Blood tubes of 13 x 75 mm have to run in centrifuge places made for longer, wider tubes. An insert adapts each place.

Datum: the mouth of the sleeve that it drops into.

- Sleeve bore: 17.5 mm near the mouth, 17.2 mm at 84 mm depth. The mouth's flat ring runs from 18.5 to 20.5 mm across.
- Blood tube: hole 13.3 to 13.9 mm. The round bottom sits 62 mm below the mouth. The cap is 16 mm across and its lower edge is 3 mm above the mouth.
- At 4,000 rpm the tube pulls outward with about 110 N, on an axis leaning 35° from the shaft.
- It is taken out by hand many times a day, without tools, and autoclaved at 121 °C.
- Six per machine, 18,000 a year.

The insert has to hang at a fixed depth, guide a narrow tube and come out by hand. It is injection moulded in polypropylene, which takes the autoclave.

A shoulder 20 mm across stands on the sleeve's mouth. Tube and insert press on it with about 85 N at speed; on the 45 mm² of shared ring that is under 2 MPa.

Below the shoulder the outside tapers from 17.1 to 16 mm, so it drops in freely. The hole tapers from 13.8 to 13.4 mm, about 0.2° a side. That leaves walls of 1.3 to 1.7 mm. It also leaves 0.1 mm inside each limit for moulding, which holds a polypropylene bore of this size to about ±0.1 mm. A taper from 13.9 to 13.3 mm would use the whole tolerance as draft, about 0.3° a side, and holes would fall outside both limits by up to 0.1 mm. The floor is rounded inside and out to follow the tube.

Above the shoulder a neck 8 mm high widens inside to about 17 mm, so the 16 mm cap sinks into it with about 0.4 mm to spare all round. At speed a 13 mm tube lies against the hole's outer side, up to 0.45 mm off centre at the mouth, and the cap's edge can touch the neck; the floor still carries the pull along the tube. A 23 mm flange at the top gives fingers an edge to pull on.

The part in build123d (millimetres):

```python
"""Adapter. 13x75 hole, 13.8 to 13.4, which leaves 0.1 at each limit for moulding; a flanged neck stands on the sleeve and takes in the tube's cap.

z points up and the sleeve's mouth lies at z = -14; the three depths below count down from z = 0."""

from build123d import *

SHORT_FLOOR = 76
ADAPTER_MOUTH = 6
SLEEVE_MOUTH = 14


def turned(*profile, rounds=()):
    """A solid of revolution from (radius, z) corners; rounds lists (corner number, radius)."""
    with BuildPart() as body:
        with BuildSketch(Plane.XZ) as section:
            Polygon(*profile, align=None)
            for k, radius in rounds:
                fillet(section.vertices().sort_by_distance((*profile[k], 0))[0], radius)
        revolve(axis=Axis.Z)
    return body.part


top, seat = -ADAPTER_MOUTH, -SLEEVE_MOUTH

result = turned((0, -SHORT_FLOOR), (6.7, -SHORT_FLOOR), (6.9, seat + 0.5), (8.4, seat + 2), (8.6, top), (11.5, top), (11.5, top - 1.5), (10.1, top - 1.5), (10, seat),
              (8.55, seat), (8, -SHORT_FLOOR - 1.4), (0, -SHORT_FLOOR - 1.4), rounds=[(1, 5.5), (10, 6.9)])
```
